Six times in each toy car chassis, an upright cross axle has to be joined to a level round pin. The same piece serves all six places.

1. Origin: the axis of the cross axle, 4.7 mm over the tips with 1.87 mm arms. The piece must hold it by friction and not turn on it.
2. The round pin's axis is square to the axle and passes 8 mm from it. The pin is 4.8 mm with ribs over 4.94 mm. From the entry face of the grid cell, its 5.8 mm collar reaches 0.75 mm in, and its 5.3 mm lip snaps in at 7.3 mm. It may enter from either side.
3. The space is one grid cell, 8 mm, both along the axle and along the pin.
4. The pull between axle and pin reaches 7 N, from the car's own weight bending its rails.
5. Assembly is by hand, with repeated rebuilding.
6. 300,000 pieces a year.

Two holes at right angles, 8 mm apart, set the shape: a block 7.4 mm deep along the axle and 7.7 mm along the pin, with a rounded end round each hole.

The pin hole is 4.9 mm with a 0.75 mm recess in both faces, so the collar sinks in and the lip snaps home from either side. The cross hole is 4.66 mm over the tips, 0.04 mm under the axle, for a grip that a hand can undo.

Round the cross hole the middle is waisted to a radius of 3.45 mm between two 1.4 mm cheeks. That leaves about 1.1 mm of wall over the axle's tips, while the cheeks keep the full height. The 7 N pull is small for these walls.

ABS is injection moulded in two halves that open along the pin hole; two slides form the cross hole. The gate lies in a dimple on the flank, so its stub can't hold off a neighbour.

The model, in build123d:

```python
"""Short connector. The axle, upright in the car, lies along Y here, and the pin along Z."""

from functools import cache
from math import radians, tan
from build123d import *

PITCH = 8.0
WIDE, THICK = 7.4, 7.8  # a beam across its holes, and along them
HOLE = 4.9  # pin hole of the system
RECESS, RECESS_DEPTH = 6.0, 0.8  # takes a pin's collar or lip; 0.2 under the system's for a wall that fills
WEB = 1.4
CROSS, CROSS_ARM, CROSS_CORNER = 4.66, 1.83, 0.5  # the hole that grips the cross axle
DRAFT = 0.6
DIMPLE = 0.12  # the stub of a pin gate lies so far under its face
ALONG_Y = (90, 0, 0)
CUT = Mode.SUBTRACT


def turned(points, axis=Axis.Z):
    """The solid that a (radius, place) outline sweeps about Z or X."""
    with BuildPart() as solid:
        with BuildSketch(Plane.XZ):
            Polygon(*(points if axis == Axis.Z else [(at, r) for r, at in points]), align=None)
        revolve(axis=axis)
    return solid.part


def prism(sketch, start, end, taper=0.0):
    """A sketch drawn from one height to another, shrinking on its way by the taper."""
    with BuildPart() as solid:
        extrude(sketch, abs(end - start), dir=(0, 0, 1))
        if taper:
            draft([face for face in solid.faces() if abs(face.normal_at().Z) < 0.5], Plane.XY, taper)
        if end < start:
            mirror(about=Plane.XY, mode=Mode.REPLACE)
    return solid.part.moved(Pos(0, 0, start))


def dimple(gate, d=1.2):
    """The dish round a gate, in a face that looks along +Z."""
    return turned([(0, -DIMPLE), (d / 2 - DIMPLE, -DIMPLE), (d / 2, 0), (0, 0)]).moved(Pos(*gate))


@cache
def pin_hole(height=THICK):
    seat, out, lean = height / 2 - RECESS_DEPTH, height / 2 + 0.1, tan(radians(DRAFT))
    half = [(HOLE / 2 + seat * lean, seat), (RECESS / 2 - RECESS_DEPTH * lean, seat), (RECESS / 2, out), (0, out)]
    return turned([(HOLE / 2, 0), *half, *[(r, -z) for r, z in half[::-1]]])


@cache
def cross(across, arm):
    with BuildSketch() as section:
        Rectangle(2 * across, arm)
        Rectangle(arm, 2 * across)
        fillet(section.vertices().sort_by_distance((0, 0, 0))[:4], CROSS_CORNER)
        Circle(across / 2, mode=Mode.INTERSECT)
    return section.sketch


@cache
def cross_hole(length=PITCH):
    return prism(cross(CROSS, CROSS_ARM), -length / 2, length / 2)


def cross_block(holes):
    """Pin holes along Z, one pitch and more from a cross hole along Y."""
    with BuildPart() as connector:
        with BuildSketch():
            with Locations((holes * PITCH / 2, 0)):
                SlotCenterToCenter(holes * PITCH, WIDE)
            with Locations((0, 0)):
                Rectangle(THICK, WIDE)
        extrude(amount=THICK / 2, both=True, taper=DRAFT)
        with BuildSketch(Plane.XZ):
            with Locations((2 * PITCH, 0)):
                SlotCenterToCenter(4 * PITCH, THICK - 0.1)
        extrude(amount=PITCH, both=True, mode=Mode.INTERSECT)
        with Locations(*[(PITCH * (k + 1), 0) for k in range(holes)]):
            add(pin_hole(), mode=CUT)
        add(cross_hole(), rotation=ALONG_Y, mode=CUT)
    return connector.part


SHORT_GATE = (7.0, WIDE / 2, 0)

with BuildPart() as connector:
    add(cross_block(1))
    with Locations(SHORT_GATE):
        add(dimple((0, 0, 0), 1), rotation=(-90, 0, 0), mode=CUT)
    with BuildSketch(Plane.XZ):  # the waist between the two cheeks of the cross hole
        with Locations((-PITCH / 4, 0)):
            Rectangle(PITCH, PITCH + 1)
        with Locations((PITCH, 0)):
            SlotCenterToCenter(2 * PITCH, WIDE - 0.5, mode=CUT)
    extrude(amount=WIDE / 2 - WEB, both=True, mode=CUT)

result = connector.part
```
